An air cylinder swings the arm of a sprue picker. Its rear eye needs an upright pivot that can be moved to shorten the swing. Heights are from the top of the 10 mm steel plate that carries it.

- Plate: a slot 12.7 mm wide, giving 30 mm of adjustment along the cylinder.
- Below the plate there is 18 mm before the press.
- Cylinder eye: 12 mm bushed bore, 20 mm wide, centre at 79 mm. It turns a few degrees each stroke and is held down by an M8 nut and washer.
- The 46 mm cylinder barrel begins 14 mm from the pivot's axis.
- Load: 880 N, level, in both directions.
- It must be tightened from below without anyone holding the top.

Yearly need: 300.

The load acts 79 mm up, so the post is a cantilever: 880 N × 79 mm = 70 N m at the plate. A foot 36 mm across spreads that, and an M12 thread below clamps it; tipping about the foot's edge takes 70 / 0.018 = 3.9 kN, well within an M12.

Under the foot sits an oblong neck, 18 x 12.3 mm and 5 deep. It slides along the slot but can't turn in it, so the nut is tightened with one spanner.

The shank is 24 mm thick, which passes the barrel with 2 mm to spare. Above the foot it sees 880 × 71 / 1,357 = 46 MPa. The journal is 11.96 mm across and 20.2 long, so the washer seats on the post and leaves the eye free. At its root the stress is about 52 MPa.

All this is round except the oblong neck, so I turn it from C45 at both ends and mill the neck.

The model, in OpenSCAD:

```openscad
// Pivot post. An oblong neck and M12 through the slot, a journal for the cylinder's eye, M8 on top.

$fn = 96;
eps = 0.01;

LEAD_IN = 0.5;
PLATE_T = 18;
TAIL_T = 10;
TAIL_TOP = PLATE_T + TAIL_T;
RAM_Z = 107;
EYE_BORE = 12;
EYE_W = 20;
POST_D = 24;
POST_FOOT = [36, 8];         // diameter, height
POST_NECK = [12.3, 18, 5];   // width, length, depth

journal = EYE_BORE - 0.04;
low = RAM_Z - EYE_W / 2 - TAIL_TOP;
high = low + EYE_W + 0.2;
foot = POST_FOOT[0];
height = POST_FOOT[1];

// A body of revolution through [diameter, height] corners.
module turned(profile) {
    rotate_extrude()
        polygon([for (p = profile) [p[0] / 2, p[1]]]);
}

// An oblong with round ends, length along x.
module slot(length, width) {
    hull()
        for (side = [-1, 1])
            translate([side * (length - width) / 2, 0])
                circle(d = width);
}

union() {
    turned([
        // M12 with a thread relief under the neck
        [0, -25], [9.6, -25], [12, -23.8],
        [12, -POST_NECK[2] - 4], [9.5, -POST_NECK[2] - 4], [9.5, 0],
        // foot and post
        [foot, 0], [foot, height], [POST_D, height],
        [POST_D, low - 2], [POST_D - 4, low],
        // journal
        [journal, low], [journal, high - LEAD_IN], [journal - 1, high],
        // M8 with a thread relief above the journal
        [6.2, high], [6.2, high + 2], [8, high + 2],
        [8, high + 12], [6, high + 13], [0, high + 13]
    ]);

    // oblong neck
    translate([0, 0, -POST_NECK[2]])
        linear_extrude(POST_NECK[2] + eps)
            slot(POST_NECK[1], POST_NECK[0]);
}
```
